The thumb starts each stroke of an electronic pipette by pressing this cap with about 3.5 N, over 0.5 mm. Heights are from the flat top of the hub that carries it. The hub sits on the shaft of a rotary encoder whose detents hold with 12 N mm, and a twisting thumb must not step it. The hub has three tabs, each 3 mm wide, spaced evenly on a 15 mm circle, from -4.15 to -1.35. Above -1.15 the hub is at most 8 mm across; from there to -2.25 it is a disc 14.1 mm across. Around the cap is a setting wheel with an 18 mm bore; the wheel's rim is at -2.75 and its floor at -9.45. A coil spring, 12.5 mm outside, stands between that floor and the hub. Hands in gloves, wiped with 70% ethanol; 5,000 a year, fitted without tools.

The cap has to snap on, then turn freely on its hub. Acetal does both: it is springy and slides well, and it is moulded in one shot in its own colour.

Under the top a pip 2 mm across rests on the hub. With 3.5 N and friction of 0.2 it passes on only about 0.5 N mm, far below the detents' 12 N mm.

The skirt is 17.5 mm across, 0.25 mm clear of the wheel all round. Its bore clears the tabs by 0.07 mm. A bead catches 0.3 mm under them, with a long slope below for fitting and a steep one above for holding. A full ring would have to stretch by 4%; with three tabs, the 1.2 mm skirt can bend between them instead.

The skirt ends at -5.75, well above the wheel's floor when pressed. The top stands 1.05 mm over the hub, with a 1.5 mm rounded edge for the thumb.

The model, in OpenSCAD:

```openscad
// Button. Heights here are from the ends of the pipette's tips: the hub's flat top, zero in the brief, is at KNOB_Z1.

$fn = 96;

BUTTON_D = 17.5;
BUTTON_Z0 = 253.5;
BUTTON_Z1 = 260.3;
KNOB_CATCH_Z = 255.1;
KNOB_RIM_Z = 257;
KNOB_Z1 = 259.25;
KNOB_RIM_D = 15;

r = BUTTON_D / 2;
skirt = BUTTON_Z0;
bore = KNOB_RIM_D / 2 + 0.07;
bead = KNOB_RIM_D / 2 - 0.3;

function unit(v) = v / norm(v);

// The arc that rounds corner p, from the side of a to the side of b.
function rounded(a, p, b, radius, steps = 16) =
    let (
        u = unit(a - p),
        v = unit(b - p),
        half = acos(u * v) / 2,
        inward = unit(u + v),
        along = unit(v - u),
        centre = p + inward * radius / sin(half)
    )
    [for (i = [0 : steps])
        let (t = (90 - half) * (2 * i / steps - 1))
        centre + radius * (along * sin(t) - inward * cos(t))];

// a bead snaps under the hub's tabs; it turns freely on its pip, so the thumb doesn't step the wheel
module button() {
    foot = [r, skirt];
    shoulder = [r - 0.1, BUTTON_Z1 - 0.5];
    crown = [4, BUTTON_Z1];
    top = [0, BUTTON_Z1];

    rotate_extrude()
        polygon(concat(
            [
                [0, KNOB_Z1],
                [1, KNOB_Z1],
                [1.2, KNOB_Z1 + 0.15],
                [4.2, KNOB_Z1 + 0.15],
                [bore, KNOB_RIM_Z + 1.2],
                [bore, KNOB_CATCH_Z],
                [bead, KNOB_CATCH_Z - 0.25],
                [bead, KNOB_CATCH_Z - 0.5],
                [bore, KNOB_CATCH_Z - 1.4],
                [bore + 0.05, skirt],
                foot
            ],
            rounded(foot, shoulder, crown, 1.5),
            rounded(shoulder, crown, top, 20),
            [top]
        ));
}

button();
```
